In a small fan, one fixed tube carries both shaft bearings inside and the motor's core outside. Distances run from its outlet end toward the inlet.

- Two ball bearings, 7 mm outside and 3 mm wide, glued in. Their outer faces lie at 0 and 15.7 mm. The outer rings are 0.5 mm thick radially; the inner rings are 4.3 mm across and turn.
- A spring and the air's thrust push the bearings toward each other with up to 2.5 N.
- The core has an 8.65 mm bore and is glued on from 7.7 to 14.7 mm. It slides on from the inlet end, behind a circuit board with a 9 mm hole that ends up at 3.5 mm.
- Below 3.5 mm the tube is held in a plastic boss, which may be moulded round it. It must not turn or pull out.
- 13,000 rpm; both bearings must run in line.
- 500,000 a year.

Free-cutting brass C360, turned from bar, gives accurate round seats at a fast cutting rate and stands the heat of being moulded in.

Each end has a seat 7.02 mm across and 3 mm deep, which leaves 0.02 mm for glue. Between the seats the bore narrows to 6.2 mm. The two shoulders are 0.41 mm wide, so they carry only the outer rings and stay clear of the turning inner ones. The mouths have 0.15 mm chamfers to lead the bearings in.

Outside, 8.6 mm fits the core's bore with 0.05 mm for glue. The wall beside a seat is then 0.79 mm.

The foot grows to 9.4 mm over 2.5 mm of length. The plastic can close over it for the last 1 mm of the boss, which stops the tube from pulling out toward the inlet. A groove 0.8 mm wide and 0.3 mm deep holds it the other way, and a knurl on the foot stops it turning.

The model, in FreeCAD:

```python
"""Bearing tube."""

import FreeCAD as App
import Part
from FreeCAD import Vector

BEARING_D = 7
BEARING_W = 3
SEAT_D = BEARING_D + 0.02
TUBE_L = 15.7
TUBE_D = 8.6
TUBE_BORE = 6.2
FOOT_D = 9.4
FOOT_L = 2.5
KEY_W, KEY_D, BREAK = 0.8, 8.8, 0.15


def turned(*points):
    """A solid of revolution about z, from (radius, height) points."""
    outline = [Vector(r, 0, z) for r, z in points]
    face = Part.Face(Part.makePolygon(outline + outline[:1]))
    return face.revolve(Vector(0, 0, 0), Vector(0, 0, 1), 360)


def tube_outside():
    """A knurled foot with a groove that keys it into the base, and the stator's seat. The knurl is not drawn."""
    foot, key, seat, low = FOOT_D / 2, KEY_D / 2, TUBE_D / 2, (FOOT_L - KEY_W) / 2
    return turned((0, 0), (foot, 0), (foot, low), (key, low), (key, low + KEY_W), (foot, low + KEY_W), (foot, FOOT_L),
                  (seat, FOOT_L), (seat, TUBE_L - BREAK), (seat - BREAK, TUBE_L), (0, TUBE_L))


def tube_inside():
    """The bore, with a bearing seat at each end and its mouth chamfered."""
    bore, seat = TUBE_BORE / 2, SEAT_D / 2
    return turned((0, 0), (seat + BREAK, 0), (seat, BREAK), (seat, BEARING_W), (bore, BEARING_W),
                  (bore, TUBE_L - BEARING_W), (seat, TUBE_L - BEARING_W), (seat, TUBE_L - BREAK),
                  (seat + BREAK, TUBE_L), (0, TUBE_L))


result = tube_outside().cut(tube_inside())
Part.show(result)
```
